This fixed body carries an indexing table, 200 a year, for dry halls, within 200 × 200 × 62 mm and 3.5 kg. In mm from its underside's centre, z up, it meets M6 bench screws on a 154 square with two Ø10 centring rings; a Ø172.5 bearing ring on z 39 with eight M4 screws; the plate's Ø39 bore, round a still face at z 58 (six M4, two 4 H7 on Ø29, hoses Ø18); a latch at x -54.5 (flange 48 × 60 on z 10, body 24 × 58); a Ø20 piston at (-35.5, 45), stroke 6, with its cap below (M22×1, Ø25 head up to z 5), its air jet (Ø2.7, seated at (-77.5, 45, 13.5)), its lever's fork at (-35.5, 20, 19) and the lever's Ø10 return spring at (-35.5, 8.8, 12.5); and a G1/8 access plug at (68, 0). Air at 8 bar (G1/8, y -15, z 24) and an M8×1 sensor (y 0, z 33.5) enter at -x; loads are 6 kN sideways, 300 Nm tilting, 10.3 kN on the latch.

Bearing, latch and air cylinder must share one body under 62 mm high and 3.5 kg. I mill and turn it from a block of 7075, about 2.4 kg; steel would give 2.4 × 7.85 / 2.81 = 6.7 kg. A casting would still need nearly all these faces cut, and pores could open into the air drillings.

The bearing ring sits in a Ø172.5 mm bore on a ledge 10.25 mm wide, over a Ø152 mm room for the mechanism. The Ø38 mm hub leaves 0.5 mm to the plate's bore, too little for a finger, and its Ø22 mm bore passes the hoses. A 9 mm web above the latch's flange takes its screws and dowels. The cylinder is bored from below and ends in a lip 2.5 mm thick, which stops the piston. Two Ø2.5 mm drillings bring the air; the longer one slants by 3° past a mounting hole and climbs 8° to the port.

The part in build123d (millimetres):

```python
"""Housing."""

import math
from collections import namedtuple
from build123d import *

M3, M4, M5, M6 = (3, 0.5), (4, 0.7), (5, 0.8), (6, 1)
G18 = (9.73, 0.907)  # ISO 228 G1/8
SENSOR_THREAD = (8, 1)  # M8 x 1 inductive sensor
CAP_THREAD = (22, 1)
CLEARANCE = {M3: 3.4, M4: 4.5, M5: 5.5, M6: 6.6}  # ISO 273 medium
SMALL_EDGE = 0.25
DRILL_POINT = 140
PRESS = 0.02
REAM_STOCK, REAM_ROOM = 0.2, 1  # the pilot hole is so much narrower and deeper
GAP = 0.5  # the latch's recess is so much longer and wider than its flange
SIDE, HEIGHT = 180, 62
HOUSING_H, RIM_D, CONE_ANGLE, HOUSING_EDGE = 57.5, 175, 45, 0.4
MOUNT_PITCH, MOUNT_BORE_D = 154, 11
MOUNT_FLOOR_Z = 20
CENTRING_D = 10
CENTRING_DEPTH = 4
HUB_TOP_Z, HUB_BORE_D, HUB_BORE_EDGE, HUB_CIRCLE_D = 58, 22, 0.8, 29
HUB_HOLES, HUB_DOWEL_D, HUB_DOWEL_ANGLE = 6, 4, -30
HUB_D, HUB_HOLE_DEPTH = 38, 8
ROOM_D, SHELF_Z, FLOOR_Z, ROOM_CORNER_R = 152, 19, 12, 8.5
WELL_FROM, WELL_TO = -130, 105  # the deep part of the room
ACCESS_DEPTH = 3.5
LABEL_Y, LABEL_Z, LABEL_L, LABEL_W = 38, 25, 45, 12
LABEL_RECESS = 0.5
SENSOR_Z = 33.5
PORT_Y, PORT_Z, PORT_DEPTH = -15, 24, 8.5
FEED_Y = 45
FEED_Z = 13.5
DRILLING_D, PORT_DRILL_DEPTH = 2.5, 12
GALLERY_X, GALLERY_SKEW, GALLERY_RISE, GALLERY_L = -83, 3, 8, 104  # it crosses the feed at this x
SPOT_FACE_D, SPOT_FACE_DEPTH = 5, 1
BALL_SEAT_D = 2.95
BALL_SEAT_DEPTH = 4
JET_D = 2.7
JET_SEAT_DEPTH = 12.5
INDEX_D = 109
SEAT_BORE_D = 14.5
OUTER_RING_D = 172.5
OUTER_RING_Z = 39
RING_SCREW_CIRCLE_D = 164.5
RING_SCREW_SPREAD = 18
RING_SCREW_Z = 8.5
RING_SCREW_BORE_D = 8
SIGNAL_CIRCLE_D = 136
LATCH_X = -INDEX_D / 2
FLANGE_TOP_Z = 10
CARRIER_L, CARRIER_W, CARRIER_CORNER_R, FLANGE_L, FLANGE_W, FLANGE_CORNER_R = 58, 24, 4, 60, 48, 7
CARRIER_HOLE_X, CARRIER_SCREW_Y, CARRIER_DOWEL_Y = 18, 23, 14
DOWEL_D = 6
CARRIER_ROOM = 0.7  # the shelf's window clears the radius at the carrier's root
PASSAGE_L, PASSAGE_W = 35, 9  # lets the cross pin through the shelf
Spring = namedtuple("Spring", "d wire coils free fitted")
SPRING_PLAY = 0.6
LEVER_X, CYLINDER_D, STROKE = -35.5, 20, 6
BOSS_D, BOSS_TOP_Z, BOSS_MOUTH_D, BOSS_SLOT_W, BOSS_SLOT_Z = 30, 30.5, 16, 8, 26.5
RUN_OUT_D, RUN_OUT_W = 20.6, 1.5  # lets the hone out under the lip that stops the piston
CAP_HEAD_D = 25
CAP_SEAT_Z = 5
CAP_TAP_DEPTH = 6.5
CAP_DRILL_DEPTH = 10.5  # the feed opens in this wider part, under the seal's lead-in
PISTON_Z = 11.5
PISTON_H = 10.5
SEAL_LEAD = 0.4
SEAL_LEAD_ANGLE = 30
PIVOT_Y = 20
RETURN_SPRING = Spring(10, 1.2, 7.5, 27.5, 17.5)
RETURN_Y = 8.8
RETURN_Z = 12.5
FORK_HOLE_X = (11, 20)
FORK_HOLE_Y = (0, 7)
FORK_TAP_DEPTH = 11.5
FORK_DOWEL_D = 4
FORK_DOWEL_DEPTH = 6.5
BOSS_ANGLE = math.degrees(math.atan2(FEED_Y, LEVER_X))
CYLINDER_Z, CROWN_Z = CAP_SEAT_Z + CAP_DRILL_DEPTH, PISTON_Z + PISTON_H
ON_BASE = (Align.CENTER, Align.CENTER, Align.MIN)
HANGING = (Align.CENTER, Align.CENTER, Align.MAX)


def tan(angle):
    return math.tan(math.radians(angle))


def polar(radius, angle):
    return radius * math.cos(math.radians(angle)), radius * math.sin(math.radians(angle))


def from_below(z=0):
    """A face that looks down, for holes drilled upward."""
    return Location((0, 0, z), (180, 0, 0))


def on_ported_face(y, z):
    return Plane((-SIDE / 2, y, z), x_dir=(0, -1, 0), z_dir=(-1, 0, 0))


RING_SCREWS = [polar(RING_SCREW_CIRCLE_D / 2, corner + way * RING_SCREW_SPREAD) for corner in (45, 135, 225, 315) for way in (-1, 1)]
CARRIER_SCREWS = [(i * CARRIER_HOLE_X, j * CARRIER_SCREW_Y) for i in (-1, 1) for j in (-1, 1)]
CARRIER_DOWELS = [(way * CARRIER_HOLE_X, -way * CARRIER_DOWEL_Y) for way in (-1, 1)]
FORK_SCREWS, FORK_DOWELS = list(zip(FORK_HOLE_X, FORK_HOLE_Y)), list(zip(FORK_HOLE_X, reversed(FORK_HOLE_Y)))
GALLERY_OUT = Vector(0, 1, 0).rotate(Axis.X, -GALLERY_RISE).rotate(Axis.Z, GALLERY_SKEW)
GALLERY_MOUTH = Plane((GALLERY_X, FEED_Y, FEED_Z), z_dir=GALLERY_OUT).offset((SIDE / 2 - FEED_Y) / GALLERY_OUT.Y - SPOT_FACE_DEPTH)
FEED_MOUTH = on_ported_face(FEED_Y, FEED_Z)
DRILLINGS = [(GALLERY_MOUTH, GALLERY_L), (FEED_MOUTH, SIDE / 2 + LEVER_X)]


def half_section(*points):
    """The (radius, z) outline of a turned shape."""
    with BuildSketch(Plane.XZ) as section:
        with BuildLine():
            Polyline(*points, close=True)
        make_face()
    return section.sketch


def rims(shape, diameter, z):
    """The circular edges of that diameter at that height."""
    return [e for e in shape.edges().filter_by(GeomType.CIRCLE) if abs(2 * e.radius - diameter) < 1e-4 and abs(e.arc_center.Z - z) < 1e-4]


def core_d(thread):
    """The tap drill."""
    return round(thread[0] - thread[1], 1)


def pilot_d(d):
    """The stock drill that goes before a reamer."""
    return round(d - REAM_STOCK, 1)


def core_depth(thread, depth):
    """How deep the tap drill goes for a blind thread."""
    return depth + 3 * thread[1]


def plain_hole(d, depth, edge=SMALL_EDGE, lead_angle=45):
    """A hole with a chamfered mouth, at the current locations."""
    with BuildPart(mode=Mode.PRIVATE) as cutter:
        revolve(half_section((0, 0), (d / 2 + edge, 0), (d / 2, -edge / tan(lead_angle)), (d / 2, -depth), (0, -depth)), Axis.Z)
    add(cutter.part, mode=Mode.SUBTRACT)


def drilled_hole(d, depth):
    """A hole that ends in the drill's point, at the current locations."""
    with BuildPart(mode=Mode.PRIVATE) as cutter:
        revolve(half_section((0, 0), (d / 2, 0), (d / 2, -depth), (0, -depth - d / 2 / tan(DRILL_POINT / 2))), Axis.Z)
    add(cutter.part, mode=Mode.SUBTRACT)


def tapped_hole(thread, depth, drill_depth=None):
    """A chamfered thread with its tap drill, at the current locations."""
    plain_hole(thread[0], depth)
    drilled_hole(core_d(thread), drill_depth or core_depth(thread, depth))


def reamed_hole(d, depth, edge=SMALL_EDGE):
    """A chamfered blind H7 hole with its pilot, at the current locations."""
    plain_hole(d, depth, edge)
    drilled_hole(pilot_d(d), depth + REAM_ROOM)


corner_r = SIDE / math.sqrt(2) + 1
with BuildPart() as housing:
    # Square block under a cone
    revolve(half_section((0, 0), (corner_r, 0), (corner_r, HOUSING_H - (corner_r - RIM_D / 2) * tan(CONE_ANGLE)), (RIM_D / 2, HOUSING_H), (0, HOUSING_H)), Axis.Z)
    Box(SIDE, SIDE, HEIGHT, align=ON_BASE, mode=Mode.INTERSECT)
    chamfer([e for e in housing.edges() if e.geom_type == GeomType.HYPERBOLA] + housing.edges().filter_by(Axis.Z), HOUSING_EDGE)

    # Mounting holes for ISO 4762 M6, over H7 seats for the centring rings
    with Locations((0, 0, HOUSING_H)), GridLocations(MOUNT_PITCH, MOUNT_PITCH, 2, 2):
        CounterBoreHole(CLEARANCE[M6] / 2, MOUNT_BORE_D / 2, HOUSING_H - MOUNT_FLOOR_Z)
    chamfer([e for face in housing.faces().filter_by(GeomType.CONE) for mouth in face.inner_wires() for e in mouth.edges()], HOUSING_EDGE)
    with Locations(from_below()), GridLocations(MOUNT_PITCH, MOUNT_PITCH, 2, 2):
        plain_hole(CENTRING_D, CENTRING_DEPTH)

    # Seat of the outer ring, and the room under it with the cylinder's boss
    with Locations((0, 0, HOUSING_H)):
        plain_hole(OUTER_RING_D, HOUSING_H - OUTER_RING_Z)
        Hole(ROOM_D / 2, HOUSING_H - BOSS_TOP_Z)
    with BuildSketch(Plane.XY.offset(SHELF_Z)) as room:
        Circle(ROOM_D / 2)
        with Locations(Location((LEVER_X, FEED_Y), BOSS_ANGLE)):
            SlotCenterPoint((BOSS_D / 2, 0), (0, 0), BOSS_D, mode=Mode.SUBTRACT)
        fillet([v for v in room.vertices() if v.X < 0 and abs(math.hypot(v.X, v.Y) - ROOM_D / 2) < 1e-4], ROOM_CORNER_R)
    extrude(amount=BOSS_TOP_Z - SHELF_Z, mode=Mode.SUBTRACT)
    with BuildSketch(Plane.XY.offset(FLOOR_Z)) as well:
        Circle(ROOM_D / 2)
        Circle(HUB_D / 2, mode=Mode.SUBTRACT)
        Polygon((0, 0), polar(SIDE, WELL_TO), (-SIDE, 0), polar(SIDE, WELL_FROM), align=None, mode=Mode.SUBTRACT)
        fillet([v for v in well.vertices() if v.X < 0], ROOM_CORNER_R)
    extrude(amount=SHELF_Z - FLOOR_Z, mode=Mode.SUBTRACT)

    # Fixed hub with its bore for hoses and cables
    with Locations((0, 0, SHELF_Z)):
        Cylinder(HUB_D / 2, HUB_TOP_Z - SHELF_Z, align=ON_BASE)
    with Locations((0, 0, HUB_TOP_Z)):
        plain_hole(HUB_BORE_D, HUB_TOP_Z, HUB_BORE_EDGE)
        with PolarLocations(HUB_CIRCLE_D / 2, HUB_HOLES):
            tapped_hole(M4, HUB_HOLE_DEPTH)
        with PolarLocations(HUB_CIRCLE_D / 2, 2, HUB_DOWEL_ANGLE):
            reamed_hole(HUB_DOWEL_D, HUB_HOLE_DEPTH)
    chamfer(rims(housing, HUB_BORE_D, 0), HUB_BORE_EDGE)

    # Screws of the outer ring, and the G1/8 access to the signal screws
    with Locations(*RING_SCREWS), Locations(from_below()):
        CounterBoreHole(CLEARANCE[M4] / 2, RING_SCREW_BORE_D / 2, RING_SCREW_Z, OUTER_RING_Z)
    with Locations((SIGNAL_CIRCLE_D / 2, 0)):
        with Locations(from_below()):
            plain_hole(SEAT_BORE_D, ACCESS_DEPTH)
        with Locations(from_below(ACCESS_DEPTH)):
            tapped_hole(G18, FLOOR_Z - ACCESS_DEPTH)

    # Recess and window for the latch cassette, which fits either way round
    with BuildSketch(Plane((LATCH_X, 0, 0))):
        RectangleRounded(FLANGE_W + GAP, FLANGE_L + GAP, FLANGE_CORNER_R + GAP / 2)
    extrude(amount=FLANGE_TOP_Z, mode=Mode.SUBTRACT)
    with BuildSketch(Plane((LATCH_X, 0, 0))):
        RectangleRounded(CARRIER_W + 2 * CARRIER_ROOM, CARRIER_L + 2 * CARRIER_ROOM, CARRIER_CORNER_R + CARRIER_ROOM)
        SlotOverall(PASSAGE_L, PASSAGE_W)
    extrude(amount=BOSS_TOP_Z, mode=Mode.SUBTRACT)
    with Locations((LATCH_X, 0)):
        with Locations(*CARRIER_SCREWS), Locations(from_below(FLANGE_TOP_Z)):
            tapped_hole(M5, SHELF_Z - FLANGE_TOP_Z + 2 * M5[1])
        with Locations(*CARRIER_DOWELS), Locations(from_below(FLANGE_TOP_Z)):
            reamed_hole(DOWEL_D - PRESS, SHELF_Z - FLANGE_TOP_Z + REAM_ROOM)

    # Release cylinder, the lever's way into it, the threads and dowel holes for its fork and the pocket of its spring
    with Locations((LEVER_X, FEED_Y)):
        with Locations(from_below()):
            plain_hole(CAP_HEAD_D, CAP_SEAT_Z, SEAL_LEAD, SEAL_LEAD_ANGLE)
            Hole(BOSS_MOUTH_D / 2, BOSS_TOP_Z)
        with Locations(from_below(CAP_SEAT_Z)):
            tapped_hole(CAP_THREAD, CAP_TAP_DEPTH, CAP_DRILL_DEPTH)
        with Locations(from_below(CYLINDER_Z)):
            plain_hole(CYLINDER_D, CROWN_Z + STROKE - CYLINDER_Z, SEAL_LEAD, SEAL_LEAD_ANGLE)
        with Locations((0, 0, CROWN_Z + STROKE)):
            Cylinder(RUN_OUT_D / 2, RUN_OUT_W, align=HANGING, mode=Mode.SUBTRACT)
    with Locations((LEVER_X, FEED_Y - BOSS_D / 2, BOSS_SLOT_Z)):
        Box(BOSS_SLOT_W, BOSS_D, BOSS_TOP_Z - BOSS_SLOT_Z, align=ON_BASE, mode=Mode.SUBTRACT)
    with Locations((LEVER_X, PIVOT_Y, SHELF_Z)):
        with Locations(*FORK_SCREWS):
            tapped_hole(M5, FORK_TAP_DEPTH)
        with Locations(*FORK_DOWELS):
            reamed_hole(FORK_DOWEL_D - PRESS, FORK_DOWEL_DEPTH)
    with Locations((LEVER_X, RETURN_Y, SHELF_Z)):
        plain_hole(RETURN_SPRING.d + SPRING_PLAY, SHELF_Z - RETURN_Z)

    # G1/8 air port, air drillings with the jet's seat, M8 x 1 sensor seat and label recess
    with Locations(on_ported_face(PORT_Y, PORT_Z)):
        tapped_hole(G18, PORT_DEPTH, PORT_DRILL_DEPTH)
    with Locations(GALLERY_MOUTH):
        Cylinder(SPOT_FACE_D / 2, 2 * SPOT_FACE_DEPTH, align=ON_BASE, mode=Mode.SUBTRACT)
    for mouth, length in DRILLINGS:
        with Locations(mouth):
            reamed_hole(BALL_SEAT_D, BALL_SEAT_DEPTH, HOUSING_EDGE)
            drilled_hole(DRILLING_D, length)
    with Locations(FEED_MOUTH):
        Hole(JET_D / 2, JET_SEAT_DEPTH)
    with Locations(on_ported_face(0, SENSOR_Z)):
        tapped_hole(SENSOR_THREAD, (SIDE - ROOM_D) / 2 + 1)
    with BuildSketch(on_ported_face(LABEL_Y, LABEL_Z)):
        SlotOverall(LABEL_L, LABEL_W)
    extrude(amount=-LABEL_RECESS, mode=Mode.SUBTRACT)

result = housing.part
```
